A wheeled well winch can tip forward when its probe snags deep in the hole, so a ground strap holds its rear down. Design the point on the trolley that takes the strap. It is carried by the middle of the rear lower cross rail, a painted steel tube 25 mm square with a 2 mm wall. On level ground the trolley leans back, so the rail's rear face looks 9° downward, and its middle is 43 mm above the ground. The strap ends in a snap hook of 10 mm round steel, and pulls down with up to 350 N. It is used outdoors in mud and rain; 200 are needed a year.

The pull is downward and the rail's face is nearly upright, so a flat eye that stands out backward suits a hook that hangs straight down through its hole. On the rail itself the eye would be too low for that: its hole would be 40 mm above the ground, while a snap hook of 10 mm steel is about 100 mm long and reaches some 85 mm below the plate. The strap would lie slack or pull at a slant, and the trolley could still tip. So a 160 mm upright of the same tube, closed at its top by a 2 mm plate, is welded on the middle of the rail, flush with its rear face. The eye stands on the upright's rear face, 150 mm above the rail's middle. Its hole is then 188 mm above the ground, which leaves about 100 mm under the hook for strap and ground anchor. The wheel axle touches the upright's front face, 50 mm above the rail, and is welded to it as to the rear posts. The eye is cut by laser from 4 mm S235 plate, welded to the upright and powder coated with the frame.

The hole is 13 mm, which gives the 10 mm hook 3 mm of play for paint and dirt. Its centre lies 20 mm from the upright, so the hook hangs clear of it. A 12 mm radius leaves 5.5 mm of metal round the hole.

The plate bends where it meets the upright. With the pull right at the tip, 32 mm out, the stress is 350 × 32 / (24 × 4² / 6) = 175 MPa, below the steel's 235 MPa. The 24 mm width runs straight back to the upright, whose face is flat for only 19 mm between its 3 mm corners. The weld must fill the gaps at both ends, up to 1.3 mm, to be as wide as the eye; on the flat alone the stress would be 350 × 32 / (19 × 4² / 6) = 221 MPa, close to the limit.

The upright leans back with the trolley, so the pull lies up to 44.5 × cos 9° + 137.5 × sin 9° = 65 mm behind the middle of its foot. The two side walls, which stand on the flat of the rail, could bear that alone, with 350 × 65 / (2 × 2 × 19² / 6) = 95 MPa.

The part in CadQuery (millimetres):

```python
"""Anchor eye on its upright."""

import cadquery as cq

PLATE_T = 4
EYE_R, EYE_HOLE, EYE_REACH = 12, 13, 20  # ties the trolley down for work below 200 m
TUBE, TUBE_WALL, TUBE_R = 25, 2, 3
UPRIGHT_L, EYE_UP = 160, 150  # lifts the eye, so that a snap hook hangs clear of the ground
RAIL_TOP = (TUBE + PLATE_T) / 2  # x = 0 is the rail's rear face, and z = 0 lies half a plate below its middle
WELD = 1.5  # fills the gaps between the eye and the upright's round corners


def bar(size, corner, length):
    """Square bar with round corners, standing on the rail."""
    return (
        cq.Workplane("XY", origin=(-TUBE / 2, 0, RAIL_TOP))
        .rect(size, size)
        .extrude(length)
        .edges("|Z")
        .fillet(corner)
    )


# the upright, open toward the rail and closed at its top
upright = bar(TUBE, TUBE_R, UPRIGHT_L).cut(
    bar(TUBE - 2 * TUBE_WALL, TUBE_R - TUBE_WALL, UPRIGHT_L - TUBE_WALL)
)

eye = (
    cq.Workplane("XY", origin=(0, 0, EYE_UP))
    .moveTo(-WELD, -EYE_R)
    .lineTo(EYE_REACH, -EYE_R)
    .threePointArc((EYE_REACH + EYE_R, 0), (EYE_REACH, EYE_R))
    .lineTo(-WELD, EYE_R)
    .close()
    .moveTo(EYE_REACH, 0)
    .circle(EYE_HOLE / 2)
    .extrude(PLATE_T)
)

result = upright.union(eye)
```
